A drain box separates water from gas behind a rinse machine. Please design its rear wall, through which both leave. 200 a year.

Seen from the front, x runs right from the box's middle and z up from its floor; mm throughout. All neighbours are PVC:
- floor, top at z = 0, and cover, underside at z = 148, both grooved 2 deep for the wall
- two end walls, 6 thick, outer faces at x = ±95
- a baffle, 6 thick, at x = 0, from z = 16 up to the cover
- a weir, 6 thick, at x = -28, from the floor to z = 56
- water pipe, 48.3 outside, at x = -60, z = 45
- gas pipe, 48.3 outside, at x = 36, z = 118

End walls, baffle and weir reach 2 past the wall's front face. The joints must be watertight; the box drains freely, so the head is never above 148. The gas is drying nitrogen, which enters the machine's bowl at up to 95 °C and comes here from there.

All that it joins is PVC, so PVC sheet can be welded into one tight box. The water's head is tiny, 148 mm at most, and 6 mm sheet is plenty. Heat is the open point: PVC bears about 60 °C for long, and the gas starts at up to 95 °C. It cools in the bowl, but how far isn't known. Measure it at the box's inlet at the end of a long drying run before the wall is made; if it is above 60 °C, the whole box and both pipes must be of PP, which welds the same way.

The wall is routed, 190 wide and 152 high, so that it stands 2 mm deep in floor and cover. Its front face has grooves 2 mm deep: rebates at both ends, one from the top for the baffle and one from the foot for the weir. They place the inner walls without a jig and make a longer path for a leak. The baffle's and the weir's grooves run 2.5 mm past their ends, the cutter's radius. Both are 6.5 mm wide. Grooves of 6 mm would leave no play for 6 mm sheet, and sheet can be some tenths thicker: these leave 0.2 mm over sheet of 6.3 mm, and the weld closes what play is left. Measure each batch of sheet; if it is thicker than 6.3 mm, raise `INNER_T` in the program to suit.

The two pipe holes are 48.5 mm, 0.2 over the pipe, a gap that the weld closes. The water pipe's hole lies midway between weir and end wall, with 4.5 mm of full-thickness sheet to the weir's groove and 4.75 mm to the end wall's rebate.

CAD program (OpenSCAD, mm):

```openscad
// Drain outlet wall. x runs right from the box's middle and y up from its floor (the brief's z);
// z runs forward from the middle of the sheet, so the grooved front face lies at z = 3.

$fn = 96;

eps = 0.01;

SIDES = [-1, 1];
RUN_OUT = 6;

SHEET = 12;
FOOT_H = 6;
FLOOR_Z = FOOT_H + SHEET;
WELD_PLAY = 0.2;
BOX_X = 49;
BOX_W = 190;
BOX_H = 148;
BOX_T = 6;
BOX_HOUSED = 2;
BOX_DADO_R = 2.5;
INNER_T = 6.3;  // baffle and weir at their thickest; raise it if their sheet measures more
INNER_DADO_W = INNER_T + WELD_PLAY;
BOX_Z = FLOOR_Z + BOX_T;
PIPE = 48.3;
TRAP_GAP = 16;
TRAP_SEAL = 40;
WEIR_X = -28;
WEIR_H = TRAP_GAP + TRAP_SEAL;
PIPES = [[-11, 69], [85, 142]];  // x, z from the machine's middle and the ground, like BOX_X and BOX_Z

// Each dado is [x0, x1, y0, y1]
function at_ends(width, t, y0, y1) = [
    for (s = SIDES)
        let (a = s * (width / 2 - t), b = s * (width / 2 + RUN_OUT))
            [min(a, b), max(a, b), y0 - RUN_OUT, y1 + RUN_OUT]
];

BOX_WALL_DADOS = concat(
    at_ends(BOX_W, BOX_T, 0, BOX_H),
    [
        [-INNER_DADO_W / 2, INNER_DADO_W / 2, TRAP_GAP - BOX_DADO_R, BOX_H + RUN_OUT],
        [WEIR_X - INNER_DADO_W / 2, WEIR_X + INNER_DADO_W / 2, -RUN_OUT, WEIR_H + BOX_DADO_R]
    ]
);

module slab(x0, x1, y0, y1, z0, z1, radius = 0) {
    translate([x0, y0, z0])
        linear_extrude(z1 - z0)
            offset(r = radius)
                offset(delta = -radius)
                    square([x1 - x0, y1 - y0]);
}

module dados(boxes, z0, z1, radius) {
    for (box = boxes)
        slab(box[0], box[1], box[2], box[3], z0, z1, radius);
}

module bore(d, z0, z1, places) {
    for (place = places)
        translate([place[0], place[1], z0])
            cylinder(d = d, h = z1 - z0);
}

difference() {
    slab(-BOX_W / 2, BOX_W / 2, -BOX_HOUSED, BOX_H + BOX_HOUSED, -BOX_T / 2, BOX_T / 2);
    dados(BOX_WALL_DADOS, BOX_T / 2 - BOX_HOUSED, BOX_T / 2 + eps, BOX_DADO_R);
    bore(PIPE + WELD_PLAY, -BOX_T, BOX_T, [for (p = PIPES) [p[0] - BOX_X, p[1] - BOX_Z]]);
}
```
